Each drive wheel of a greenhouse robot hangs on a hinged steel beam that a coil spring presses down. We need the piece that sits at each end of that spring, the same one for top and bottom.

- Beam and fixed tube above it: both 40 mm square with corners rounded to 4 mm, which leaves flats 32 mm wide. These faces lie 92 mm apart at rest, each a 3 mm wall with a 12 mm hole on the spring's axis.
- Spring: 45 mm outside, 5.5 mm wire, 86 mm long at rest, pressing with 600 N.
- The beam's hinge lies 300 mm to one side of the spring's axis and 73 mm below the beam's top face.
- The pair must also stop the beam, without steel hitting steel, when it has swung up 2 degrees. The stop takes up to 1.5 kN.
- Damp air, no greasing.
- 200 a year.

The spring leaves 92 - 86 = 6 mm, so each seat gets a 3 mm flange, 45 mm across like the spring. It overhangs the tube's 32 mm flat on both sides. About a fifth of the coil lies beyond each edge, so 120 N of the 600 N bends the flange there, on average 2.5 mm out. Over a section 31.6 mm wide and 3 mm thick that is 6 MPa, which acetal bears. A 12.1 mm pilot presses into the 12 mm hole and needs no screw.

A 32 mm spigot, one wire high, centres the spring's 34 mm bore. Above it the piece tapers to a 24 mm tip, which keeps it off the coils as the beam tilts.

The tips are the bump stop. Each seat stands 40.6 mm above its tube, so 10.8 mm remains between the two. The tip's far edge is 312 mm from the hinge and rises 312 x sin 2° = 10.9 mm, so they meet just at 2 degrees. Spread over the tip, 1.5 kN is 3.3 MPa; the edge touches first, and acetal gives a little there. It also doesn't rust.

At 200 a year it is turned from bar, without a mould.

The model, in CadQuery:

```python
"""Spring seat. Two face each other inside a spring; their tips are the bump stop."""

import math
import cadquery as cq


def sin(degrees):
    return math.sin(math.radians(degrees))


DECK_Z = 320
SKIN_T = 1.5
TUBE = 40
CROSS_Y = 300
AXLE_Z = 100
BLOCK_H = 36.5
PAD_T = 10
LOW_Z = AXLE_Z + BLOCK_H + PAD_T + TUBE / 2
TOP_Z = DECK_Z - SKIN_T - TUBE / 2
SWING = 2  # degrees each way: 10.5 at the wheels
SPRING_D = 45
SPRING_WIRE = 5.5
SEAT_T, SEAT_PILOT, SEAT_TIP = 3, 12, 24
SPRING_ROOM = TOP_Z - LOW_Z - TUBE

high = round((SPRING_ROOM - (CROSS_Y + SEAT_TIP / 2) * sin(SWING)) / 2, 1)
pilot = SEAT_PILOT + 0.1
spigot = SPRING_D - 2 * SPRING_WIRE - 2

result = (
    cq.Workplane("XZ")
    .polyline([
        (0, -6),
        (pilot / 2 - 1, -6),  # 1 mm lead-in chamfer
        (pilot / 2, -6 + 1),
        (pilot / 2, 0),
        (SPRING_D / 2, 0),
        (SPRING_D / 2, SEAT_T),
        (spigot / 2, SEAT_T),
        (spigot / 2, SEAT_T + SPRING_WIRE),
        (SEAT_TIP / 2, high),
        (0, high),
    ])
    .close()
    .revolve(360, (0, 0), (0, 1))
)
```
